We need the chest and both sides of a toy robot's body, 50,000 a year, with printed artwork outside. Origin: middle of the floor's top face; x to the key side, y rearward, z up.

The 0.5 mm floor sets the plan: chest crease at (0, -20.5), front corners at (±20, -16), sides at x ±20. A 0.22 mm back panel has its inner face at y 16.28. Join both.

A deck rests on top at z 45.5. Its hooks, 2 mm wide, hang outside both walls at y -2 and 5, from z 44.9 to 42.9, and are pushed inward. Two skirt tabs, 4.5 × 0.22 mm, enter the chest at x ±6, z 12.4, and fold down inside. A 1.8 mm shoulder wire crosses at y 1.5, z 40.5. On the +x side a key sweeping a 5 mm circle turns at y 2.5, z 19.

Winding puts 80 N mm between floor and body. Indoors, dry.

Chest and sides are one strip, so the only upright seams are at the rear corners, away from the face of the toy. It is 0.22 mm tinplate on DC01, printed flat and formed in a progressive die, which 50,000 a year pays for. The bends are open and gentle on the print: 4 mm outside radius at the crease, 1 mm at the corners.

Heat would spoil the artwork, so the joints are tabs 2 mm wide. Four go under the floor and four over the back panel. The 80 N mm, over some 33 mm from chest to back, pulls with only about 2.4 N.

Each deck hook gets a window 2.3 mm wide, from z 42.6 to 44.3, which reaches past the tip of the straight hook so that it can swing in. The skirt slots are 5.2 mm long. The tabs stand square to the two slopes of the chest, 12.7° each, so when the skirt is pushed on from the front their edges pass up to 0.42 mm nearer the crease than they end. A slot with 0.15 mm to spare at each end, 4.8 mm long, would catch them by 0.27 mm. Each slot therefore runs 0.4 mm further toward the crease, which leaves 0.13 mm as the tabs pass; the outer ends keep their 0.15 mm and centre the skirt. The wire holes are 1.9 mm, and the key hole of 6.5 mm leaves 0.75 mm all round.

The part in CadQuery (millimetres):

```python
"""Torso front."""

from math import atan2, cos, degrees, pi, radians, sin, tan
import cadquery as cq

TIN = 0.22  # a stock gauge
TAB_W, TAB_L, TAB_R = 2, 2.5, 0.6
SLOT_PLAY = 0.15  # at each end of a tab
HOOK_L, HOOK_GRIP, HOOK_PLAY = 2, 0.6, 0.3  # a tab that lies over a window and is pushed into it
SLOT_SHOWS = 0.8  # the skirt slots stand open so far behind their tabs
SLOT_LEAD = 0.4  # and run so much further toward the crease, as the tabs converge while the skirt is pushed on
LEG_Y = 2.5
FLOOR_Z, TORSO_H = 48, 45.5
FLOOR_T = 0.5  # it is the bottom plate of the motor too
TORSO_W, TORSO_FRONT, TORSO_BACK, CHEST = 40, -16, 16.5, 4.5
TORSO_CORNER, CHEST_R = 1, 4
BACK_TAB_Z = (14.5, 41.5)
CHEST_TAB_X = 15.5
FLOOR_TAB_Y = -12.5
KEY_HOLE = 6.5
DECK_LIP = 0.6
DECK_PLAY = 0.05
DECK_HOOK_PITCH = 7
WAIST_Z = 60.5
WAIST_PLAY = 0.1
WAIST_TAB_X = 6
WAIST_TAB_W = 4.5
SHOULDER_Y = 1.5
SHOULDER_Z = 88.5
WIRE_HOLE = 1.9
ARBOR_Z = 67


def polar(radius, angle):
    return cq.Vector(radius * cos(radians(angle)), radius * sin(radians(angle)))


def site(at, out, fold):
    """Where a tab leaves an edge: x runs out along the tab, z the way it is folded."""
    return cq.Location(cq.Plane(at, out, fold))


def tab(grip=TIN, t=TIN, width=TAB_W, length=TAB_L):
    """A tab that passes through grip of metal and is folded flat behind it."""
    root = -t
    corner = grip + t / 2
    tail = length - corner + t * (2 - pi / 2)
    return (
        cq.Workplane("XZ")
        .moveTo(root, -t / 2)
        .lineTo(corner - t, -t / 2)
        .tangentArcPoint((corner + t / 2, t), relative=False)
        .lineTo(corner + t / 2, tail)
        .lineTo(corner - t / 2, tail)
        .lineTo(corner - t / 2, t)
        .tangentArcPoint((corner - t, t / 2), relative=False)
        .lineTo(root, t / 2)
        .close()
        .extrude(width / 2, both=True)
        .edges("|X and >Z")
        .fillet(TAB_R)
        .val()
    )


def slot(grip=TIN, t=TIN, width=TAB_W, behind=TIN):
    """The slot for such a tab; it may run on behind the tab."""
    return (
        cq.Workplane("XY", origin=(-t, 0, -behind))
        .box(grip + 3 * t, width + 2 * SLOT_PLAY, behind + t, centered=(False, True, False))
        .val()
    )


def hook_window():
    """The window that a hook swings into; it reaches past the tip of the straight hook."""
    return (
        cq.Workplane("XY", origin=(HOOK_GRIP, 0, 0))
        .box(HOOK_L + HOOK_PLAY - HOOK_GRIP, TAB_W + 2 * SLOT_PLAY, 6 * TIN, centered=(False, True, False))
        .val()
    )


SIDES = (1, -1)
DOWN = (0, 0, -1)
CHEST_ANGLE = degrees(atan2(CHEST, TORSO_W / 2))
SIDE_WALL = (TORSO_W - TIN) / 2
SIDE_EDGE = TORSO_BACK - TIN


def chest_y(x, out=0):
    """Where the chest lies at x, or a face that stands so far out from it."""
    return TORSO_FRONT - CHEST + abs(x) * tan(radians(CHEST_ANGLE)) - out / cos(radians(CHEST_ANGLE))


def into_chest(side):
    return polar(1, 90 + side * CHEST_ANGLE)


def torso_block(out=0):
    """The torso as a full block up to the side edges, or one whose faces stand so far out from it."""
    x = TORSO_W / 2 + out
    return (
        cq.Workplane("XY")
        .polyline([(-x, SIDE_EDGE), (-x, chest_y(x, out)), (0, chest_y(0, out)), (x, chest_y(x, out)), (x, SIDE_EDGE)])
        .close()
        .extrude(TORSO_H)
        .edges("|Z")
        .edges(">>Y[1]")
        .fillet(TORSO_CORNER + out)
        .edges("|Z and <Y")
        .fillet(CHEST_R + out)
    )


FRONT_FLOOR_TABS = [site((s * CHEST_TAB_X, chest_y(CHEST_TAB_X, -TIN / 2), 0), DOWN, into_chest(s)) for s in SIDES]
FRONT_FLOOR_TABS += [site((s * SIDE_WALL, FLOOR_TAB_Y, 0), DOWN, (-s, 0, 0)) for s in SIDES]
FRONT_BACK_TABS = [site((s * SIDE_WALL, SIDE_EDGE, z), (0, 1, 0), (-s, 0, 0)) for s in SIDES for z in BACK_TAB_Z]
DECK_OUT = DECK_PLAY + TIN / 2
DECK_HOOKS = [
    site((s * (TORSO_W / 2 + DECK_OUT), SHOULDER_Y + k * DECK_HOOK_PITCH / 2, TORSO_H - DECK_LIP), DOWN, (-s, 0, 0))
    for s in SIDES
    for k in SIDES
]
WAIST_GRIP = WAIST_PLAY + TIN
WAIST_SLOTS = [
    site((s * WAIST_TAB_X, chest_y(WAIST_TAB_X, WAIST_PLAY), WAIST_Z - FLOOR_Z - TIN / 2), into_chest(s), DOWN)
    * cq.Location((0, -s * SLOT_LEAD / 2, 0))
    for s in SIDES
]

front = torso_block().cut(torso_block(-TIN))

for place in FRONT_FLOOR_TABS:
    front = front.union(tab(FLOOR_T).moved(place))
for place in FRONT_BACK_TABS:
    front = front.union(tab().moved(place))
for place in WAIST_SLOTS:
    front = front.cut(slot(WAIST_GRIP, width=WAIST_TAB_W + SLOT_LEAD, behind=SLOT_SHOWS).moved(place))
for place in DECK_HOOKS:
    front = front.cut(hook_window().moved(place))

wire_holes = (
    cq.Workplane("YZ")
    .center(SHOULDER_Y, SHOULDER_Z - FLOOR_Z)
    .circle(WIRE_HOLE / 2)
    .extrude(TORSO_W, both=True)
)
key_hole = (
    cq.Workplane("YZ")
    .center(LEG_Y, ARBOR_Z - FLOOR_Z)
    .circle(KEY_HOLE / 2)
    .extrude(TORSO_W)
)

result = front.cut(wire_holes).cut(key_hole)
```
